- The tray of a motor's terminal box. It joins the box to the motor and carries the terminals. Positions (x, y) are from its centre.
- Motor side: a flat iron face with M4 holes at (±20.5, ±17), and one at (17, −29) whose screw also holds the earth wire. A 3 mm sponge gasket lies between and should end up 2 mm thick.
- Leads: through a grommet for a 10 mm hole in a 1.5 mm panel, at (0, −32).
- Terminal board: two M4 screws at (0, −10) and (0, 38).
- Lid: outline 58 × 96 mm, M4 screws at (±23.75, ±42.75); its 2 mm sponge gasket should end up 1.3 mm thick.
- Must be earthed through its screws, whose toothed washers cut through paint.
- Coolant splash.
- 6,000 a year.

Many small bosses at fixed places suit die casting, and 6,000 a year carries the die. I use A380 aluminium with 2.5 mm walls, 8 mm high with a 3 mm floor.

The gaskets must be squeezed by a set amount, so metal stops do it. Round ones, 2 mm high, stand under the five motor screws. Raised corners, 1.3 mm high, meet the lid. The screws then pull metal against metal, which keeps them tight and the washers' teeth in the aluminium.

Posts rise from the floor to the rim for the board's two screws and the earth screw, so these can be reached above the wiring. The lid's screws thread into the solid corners, and the room inside passes round them. At the leads the floor thins to 1.5 mm for the grommet.

The model, in FreeCAD:

```python
"""Box base."""

from math import radians, sqrt, tan

import FreeCAD as App
import Part
from FreeCAD import Vector

DIE_DRAFT = 1.5
PIN_DRAFT = 3
CLEAR = {4: 4.5, 5: 5.5, 6: 6.6}
LEAD_HOLE = 18
BOX_W, BOX_L, BOX_ROUND, BOX_WALL = 58, 96, 5, 2.5
BASE_H = 8
BASE_FLOOR = 3
NOTCH = 10.5
NOTCH_ROUND, ROOM_ROUND = 4, 2
PAD_GAP = 2
LID_GAP = 1.3
STOP_D = 8
LID_SCREWS = [(i * (BOX_W - NOTCH) / 2, j * (BOX_L - NOTCH) / 2) for i in (-1, 1) for j in (-1, 1)]
BASE_SCREWS = [(i * 20.5, j * 17) for i in (-1, 1) for j in (-1, 1)]
LEAD_AT, EARTH_AT, POST_D = (0, -32), (17, -29), 9
GROMMET_HOLE = 10
GROMMET_T = 1.5
BOARD_Y = 14
BOARD_SCREWS = [(0, -24), (0, 24)]
POSTS = [(x, y + BOARD_Y) for x, y in BOARD_SCREWS]
PAD_SCREWS = [*BASE_SCREWS, EARTH_AT]  # the earth screw passes the base and threads into the housing


def lean(length, angle):
    return length * tan(radians(angle))


def turned(*corners):
    """A solid of revolution about z, from corners (r, z)."""
    points = [Vector(r, 0, z) for r, z in corners]
    section = Part.Face(Part.makePolygon(points + points[:1]))
    return section.revolve(Vector(0, 0, 0), Vector(0, 0, 1), 360)


def outline(corners, z):
    """A closed wire at height z, from square corners (x, y, rounding)."""
    points = [Vector(x, y, z) for x, y, _ in corners]
    arcs, ends = [], []
    for k, point in enumerate(points):
        radius = corners[k][2]
        back = (points[k - 1] - point).normalize()
        ahead = (points[(k + 1) % len(points)] - point).normalize()
        start, end = point + back * radius, point + ahead * radius
        middle = point + (back + ahead) * (radius * (1 - sqrt(0.5)))
        arcs.append(Part.Arc(start, middle, end).toShape() if radius else None)
        ends.append((start, end))
    edges = []
    for k, arc in enumerate(arcs):
        if arc:
            edges.append(arc)
        edges.append(Part.LineSegment(ends[k][1], ends[(k + 1) % len(ends)][0]).toShape())
    return Part.Wire(edges)


def box_outline(inset, z):
    x, y, r = BOX_W / 2 - inset, BOX_L / 2 - inset, BOX_ROUND - inset
    return outline([(x, -y, r), (x, y, r), (-x, y, r), (-x, -y, r)], z)


def lid_stop(i, j, inset, z):
    """The outline of the stop round the lid screw in corner (i, j)."""
    size = NOTCH - 0.3
    x1, y1 = BOX_W / 2 - size + inset, BOX_L / 2 - size + inset
    x2, y2 = BOX_W / 2 - inset, BOX_L / 2 - inset
    corners = [(x1, y1, NOTCH_ROUND - 0.3 - inset), (x2, y1, 0), (x2, y2, BOX_ROUND - inset), (x1, y2, 0)]
    return outline([(i * x, j * y, r) for x, y, r in corners], z)


def box_room(wall, rounding, z):
    """The inside of the box: it passes round a post at each lid screw."""
    x2, y2 = BOX_W / 2 - wall, BOX_L / 2 - wall
    x1, y1 = x2 - NOTCH, y2 - NOTCH
    r, post = rounding, NOTCH_ROUND + wall
    return outline([
        (x2, y1, r), (x1, y1, post), (x1, y2, r),
        (-x1, y2, r), (-x1, y1, post), (-x2, y1, r),
        (-x2, -y1, r), (-x1, -y1, post), (-x1, -y2, r),
        (x1, -y2, r), (x1, -y1, post), (x2, -y1, r),
    ], z)


def base_outside():
    """With stops on both sides, which limit the gaskets' squeeze."""
    base = Part.makeLoft([box_outline(lean(BASE_H, DIE_DRAFT), 0), box_outline(0, BASE_H)], True, True)
    stops = [
        Part.makeLoft([lid_stop(i, j, 0, BASE_H), lid_stop(i, j, lean(LID_GAP, PIN_DRAFT), BASE_H + LID_GAP)], True, True)
        for i in (-1, 1) for j in (-1, 1)
    ]
    for x, y in PAD_SCREWS:
        stops.append(Part.makeCone(STOP_D / 2 - lean(PAD_GAP, PIN_DRAFT), STOP_D / 2, PAD_GAP, Vector(x, y, -PAD_GAP)))
    return base.multiFuse(stops).removeSplitter()


def base_room():
    deep = BASE_H - BASE_FLOOR
    inset = lean(deep, PIN_DRAFT)
    room = Part.makeLoft([
        box_room(BOX_WALL + inset, ROOM_ROUND - inset, BASE_FLOOR),
        box_room(BOX_WALL, ROOM_ROUND, BASE_H),
    ], True, True)
    for x, y in [*POSTS, EARTH_AT]:
        room = room.cut(Part.makeCone(POST_D / 2 + inset, POST_D / 2, deep, Vector(x, y, BASE_FLOOR)))
    room = room.makeFillet(0.8, [e for e in room.Edges if e.BoundBox.ZMax < BASE_FLOOR + 0.1])
    lead = turned((0, 0), (GROMMET_HOLE / 2, 0), (GROMMET_HOLE / 2 + lean(GROMMET_T, PIN_DRAFT), GROMMET_T), (LEAD_HOLE / 2, GROMMET_T),
                  (LEAD_HOLE / 2 + 1.5, BASE_FLOOR), (0, BASE_FLOOR))
    return room.fuse(lead.translated(Vector(*LEAD_AT, 0))).removeSplitter()


def hole(x, y, radius):
    return Part.makeCylinder(radius, PAD_GAP + BASE_H + LID_GAP + 2, Vector(x, y, -PAD_GAP - 1))


base = base_outside().cut(base_room())
holes = [hole(x, y, 4 / 2) for x, y in [*LID_SCREWS, *POSTS]]
holes += [hole(x, y, CLEAR[4] / 2) for x, y in PAD_SCREWS]
base = base.cut(holes).removeSplitter()

result = base
Part.show(result)
```
